- Closes the rear of a 20 mm square stepper motor and carries its rear bearing.
- Datum: axis and stator rear face, rearward positive.
- Stator bore 10.6, rotor air gap 0.07: the bearing must be true to the bore.
- Bearing: 9 outside, 4 wide, from -0.5 to 3.5, free to slide. A wave washer, 8.8 x 7, squeezed to 0.7, pushes it forward with 5 N.
- The rotor's core, 10.46 across, ends at -2, and its 4 mm shaft at 3.8.
- The end windings and their former reach from 0 to 1.9, outside a bore of 11.8 and within an octagon 16.8 across flats. Posts on the former carry the circuit board.
- A circuit board with a bore of 11.2 arches over the bearing, from 3.7 to 4.5, within an octagon 16.8 across flats. Its 12 mm wide neck and connector leave at the top.
- Four M2 x 32 screws with 3.5 mm pan heads, on a 15.4 square, clamp cover and stator; their tips should lie at -27.
- Heat: some of 3 W. Thrust is taken at the motor's other end.
- Make 800 a year.

A 5.5 mm plate of 6061-T6, milled from square bar, has to fit a bearing and a circuit board into the same depth. They share it as ring and surround.

A central boss holds the bearing in a 9 mm seat, 4.2 mm deep below the stator face: 3.5 for the bearing and 0.7 for the washer. The boss enters the stator as a 10.57 mm spigot, 1.2 long. Seat and spigot are cut in one set-up, which keeps the rotor centred in its 0.07 mm gap. The wall round the bearing is 0.9 mm at its root.

Around the boss a recess 4.7 mm deep takes windings and board. It leaves 0.2 mm behind the board, so the cover seats on the stator and not on the board, and a 0.8 mm rear wall. A window 12.2 mm wide opens it at the top.

The screw heads sit in spot faces 0.5 mm deep, which puts the tips at -27.

CAD program (CadQuery, mm):

```python
"""Motor rear cover.

z = 0 is the stator's rear face and +z points forward, into the stator, so z has the opposite sign to the brief's places. +y is up.
"""

import math

import cadquery as cq

FRAME = 20
CORNER_R = 2
EDGE = 0.2  # edge break
HOLE_PITCH = 15.4  # NEMA 8 hole square
SLIP = 0.03  # clearance of a spigot in its bore
M2_CLEAR = 2.2
BARREL_L = 65.5
CAP_T = 5
FLANGE_T = 8
COVER_T = 5
REAR_COVER_T = 5.5
BOSS_H = 1.2  # centres a cover in the stator's bore
REAR_BOSS_ROOT = 10.8
RECESS_FLATS = 17.1  # room for the end windings
RECESS_R = 1.5
REAR_RECESS = 4.7
REAR_HOLE = 6
REAR_SINK_D = 3.8  # spot faces of the through screws
REAR_SINK = 0.5  # puts the screws' tips 27 ahead of the stator's rear face
WINDOW_W = 12.2  # under the connector
WINDOW_DEEP = REAR_RECESS  # the cover seats on the stack, clear of the board's back
BEARING_W = 4
THRUST_FLOOR = 0.8  # floor of the thrust bearings' seat, ahead of the stator
BEARING_OD = 9
SPACER_L = 1.5
WAVE_H = 0.7  # height of the wave washer, squeezed
STACK_L = 24
STATOR_BORE = 10.6
POLES = 8
CORE_L = 10
CORE_GAP = 0.5
SHAFT_COLLAR_L = 2.3
Y_BARREL = CAP_T
Y_FLANGE = Y_BARREL + BARREL_L
Y_MOTOR = Y_FLANGE + FLANGE_T
Y_STACK = Y_MOTOR + COVER_T
Y_REAR = Y_STACK + STACK_L
Y_SHAFT = Y_STACK - THRUST_FLOOR
Y_ROTOR = Y_SHAFT + SHAFT_COLLAR_L + CORE_L + CORE_GAP / 2  # its middle
Y_REAR_BEARING = Y_ROTOR + CORE_GAP / 2 + CORE_L + SPACER_L
REAR_SEAT = Y_REAR_BEARING + BEARING_W + WAVE_H - Y_REAR  # floor of the rear bearing's seat, below the cover's face
CORNER_HOLES = [(sx * HOLE_PITCH / 2, sy * HOLE_PITCH / 2) for sx, sy in ((-1, 1), (1, 1), (1, -1), (-1, -1))]


def turned(points):
    """Solid of a turned outline, from (diameter, z) points."""
    return cq.Workplane("XZ").polyline([(d / 2, z) for d, z in points]).close().revolve(360, (0, 0), (0, 1))


def winding_recess(boss_root):
    """The room for the end windings in a motor cover, round its bearing boss."""
    return (
        cq.Sketch()
        .regularPolygon(RECESS_FLATS / 2 / math.cos(math.pi / POLES), POLES, 180 / POLES)
        .vertices()
        .fillet(RECESS_R)
        .reset()
        .circle(boss_root / 2, mode="s")
    )


boss = STATOR_BORE - SLIP
cover = (
    cq.Workplane("XY")
    .rect(FRAME, FRAME)
    .extrude(-REAR_COVER_T)
    .edges("|Z")
    .fillet(CORNER_R)
    .faces("<Z")
    .edges()
    .chamfer(EDGE)
)
cover = cover.cut(cq.Workplane("XY").placeSketch(winding_recess(REAR_BOSS_ROOT)).extrude(-REAR_RECESS))

# window for the board's neck and the socket
window = (
    cq.Workplane("XY")
    .center(0, REAR_BOSS_ROOT / 2 + FRAME / 4)
    .rect(WINDOW_W, FRAME / 2)
    .extrude(-WINDOW_DEEP)
)
cover = cover.cut(window)

cover = cover.union(turned([(0, 0), (boss, 0), (boss, BOSS_H - EDGE), (boss - 2 * EDGE, BOSS_H), (0, BOSS_H)]))
seat = [(0, BOSS_H), (BEARING_OD + 2 * EDGE, BOSS_H), (BEARING_OD, BOSS_H - EDGE), (BEARING_OD, -REAR_SEAT), (REAR_HOLE, -REAR_SEAT),
        (REAR_HOLE, -REAR_COVER_T), (0, -REAR_COVER_T)]
cover = cover.cut(turned(seat))

result = (
    cover.faces("<Z")
    .workplane(origin=(0, 0, 0))
    .pushPoints(CORNER_HOLES)
    .cboreHole(M2_CLEAR, REAR_SINK_D, REAR_SINK)
)
```
